A side hatch in a helicopter's cowl has to be joined to that cowl and framed by a dark border. The hatch is never opened by itself; the whole cowl comes off.

- Both outlines are rounded about the same five points, in mm aft of the mast and above ground: -722, 786; -718, 756; -325, 710; -312, 790; -362, 896. The cowl's opening has a radius of 72 mm about them, the hatch 61 mm.
- Both are 2 mm thick, and their inner faces lie 9 mm under the body's surface. Round its opening the cowl soon rises toward that surface: along the top, 3 mm from the edge, its inner face lies up to 0.7 mm less deep.
- The body is curved: its half width grows from 299 mm at -800 to 380 mm at -350.
- Air suction up to 1 kPa on 0.117 m² of hatch. Rain must stay out.
- 15 a year for this side.

Since the hatch stays shut, screws and a seal would only add parts. The rim is a ring glued behind both neighbours, and the joint keeps rain out as well.

It has to follow the body's curve, so it is thermoformed from black ASA with a 2 mm wall and trimmed in side view. The border then needs no paint. Cowl and hatch have their inner faces at the same depth, so the ring needs no step. It lies 9.2 mm under the body's surface, which leaves 0.2 mm for glue behind the hatch. Behind the cowl, which rises there, the gap grows to about 0.9 mm at the ring's outer edge along the top.

The ring is 30 mm wide. Of this, 16 mm lie behind the hatch, 11 mm show as the border, and 3 mm lie behind the cowl's edge. Suction pulls the hatch off the ring with 117 N, on about 21,000 mm² of glue, which is under 0.01 MPa. It presses the ring against the cowl. A push from outside would pull on the 3 mm strip, which is about 1,460 mm long and offers only 4,400 mm² of glue, so that strip must be glued without gaps, with a paste glue that fills 1 mm.

The model, in CadQuery:

```python
"""Hatch rim port."""

import math
import cadquery as cq


def sin(degrees):
    return math.sin(math.radians(degrees))


def cos(degrees):
    return math.cos(math.radians(degrees))


def steps(start, end, step):
    count = max(round(abs(end - start) / step), 1)
    return [start + (end - start) * k / count for k in range(count + 1)]


POD = [(-1012, 8, 735, 751, 743, 2, 2), (-1006, 85, 688, 800, 743, 2.3, 2.3), (-990, 165, 640, 842, 742, 2.8, 2.7),
       (-968, 226, 606, 872, 740, 3.1, 3.1), (-945, 254, 590, 892, 738, 3.1, 3.2), (-890, 274, 566, 932, 739, 3, 3.1),
       (-800, 299, 534, 986, 742, 2.9, 3.1), (-600, 343, 476, 1068, 746, 2.8, 3.1), (-350, 380, 440, 1126, 748, 2.7, 3.1),
       (-100, 399, 434, 1153, 749, 2.6, 3.2), (150, 403, 444, 1156, 748, 2.6, 3.2), (400, 381, 472, 1136, 745, 2.7, 3.1),
       (650, 319, 516, 1082, 740, 2.7, 3),
       (850, 226, 570, 996, 735, 2.6, 2.8), (960, 145, 620, 900, 730, 2.4, 2.4), (1015, 55, 674, 782, 726, 2, 2)]  # stern
WALL = 2
WINDOW = [(-722, 786), (-718, 756), (-325, 710), (-312, 790), (-362, 896)]  # y, z of the centres of its corners
WINDOW_R = 72
RIM_WIDTH = 11
RIM_LAP = 16
RECESS = 7
RUN = [0]
for a, b in zip(POD, POD[1:]):
    RUN.append(RUN[-1] + math.hypot(b[0] - a[0], b[1] - a[1]))


def pod_slopes():
    """Slopes of the fair curves through the rows."""
    gaps = [b - a for a, b in zip(RUN, RUN[1:])]
    rates = [[(v - u) / h for u, v in zip(a, b)] for a, b, h in zip(POD, POD[1:], gaps)]
    slopes = [rates[0], *rates]
    for _ in range(30):
        for k in range(1, len(gaps)):
            g, h = gaps[k - 1], gaps[k]
            slopes[k] = [(3 * (h * p + g * q) - h * a - g * b) / (2 * (g + h))
                         for p, q, a, b in zip(rates[k - 1], rates[k], slopes[k - 1], slopes[k + 1])]
    return slopes


SLOPES = pod_slopes()


def interval(values, value):
    """Index of the interval of the rising values that holds the value."""
    return min(max(sum(v <= value for v in values) - 1, 0), len(values) - 2)


def pod_row(run):
    """The row at that length along the pod's waterline."""
    k = interval(RUN, run)
    h = RUN[k + 1] - RUN[k]
    t = (run - RUN[k]) / h
    return [(1 + 2 * t) * (1 - t) ** 2 * a + t * (1 - t) ** 2 * h * p + t * t * (3 - 2 * t) * b + t * t * (t - 1) * h * q
            for a, b, p, q in zip(POD[k], POD[k + 1], SLOPES[k], SLOPES[k + 1])]


STATIONS = [pod_row(run)[0] for run in range(round(RUN[-1]) + 1)]


def run_at(y):
    k = interval(STATIONS, y)
    return k + (y - STATIONS[k]) / (STATIONS[k + 1] - STATIONS[k])


def runs(start, end, step):
    return steps(run_at(start), run_at(end), step)


def on_pod(run, angle):
    """A point of the bare pod. Angle 0 is port, 90 the crown."""
    y, half, keel, crown, mid, above, below = pod_row(run)
    c, s = cos(angle), sin(angle)
    n, high = (above, crown - mid) if s > 0 else (below, mid - keel)
    r = (abs(c) ** n + abs(s) ** n) ** (-1 / n)
    return half * r * c, y, mid + high * r * s


def pod_curve(run, angles, depth, level):
    """Points round the pod, depth under its skin; level: kept in one plane, for the ends of a loft."""
    points = []
    for a in angles:
        p = on_pod(run, a)
        u = [m - n for m, n in zip(on_pod(run + 1, a), on_pod(run - 1, a))]
        v = [m - n for m, n in zip(on_pod(run, a + 0.1), on_pod(run, a - 0.1))]
        normal = (u[1] * v[2] - u[2] * v[1], u[2] * v[0] - u[0] * v[2], u[0] * v[1] - u[1] * v[0])
        sink = depth / math.hypot(*normal)
        points.append([m - n * sink for m, n in zip(p, normal)])
    y = pod_row(run)[0]
    return [cq.Vector(p[0], y if level else p[1], p[2]) for p in points]


def lofted(runs, angles, depth):
    """A patch of the skin, one wall thick."""
    wires = []
    for run in runs:
        outer, inner = (pod_curve(run, angles, depth + d, run in (runs[0], runs[-1])) for d in (0, WALL))
        wires.append(cq.Wire.assembleEdges([
            cq.Edge.makeSpline(outer, parameters=angles),
            cq.Edge.makeLine(outer[-1], inner[-1]),
            cq.Edge.makeSpline(inner, parameters=angles),
            cq.Edge.makeLine(inner[0], outer[0]),
        ]))
    return cq.Workplane(obj=cq.Solid.makeLoft(wires))


def hatch_patch(depth):
    return lofted(runs(-900, -140, 35), steps(-62, 66, 4), depth)


def window(r):
    return cq.Workplane("YZ").polyline(WINDOW).close().offset2D(r, "arc").extrude(520)


RIM_DEPTH = RECESS + WALL + 0.2


def make_hatch_rim_port():
    rim = window(WINDOW_R + 3).cut(window(WINDOW_R - RIM_WIDTH - RIM_LAP))
    return rim.intersect(hatch_patch(RIM_DEPTH))


result = make_hatch_rim_port()
```
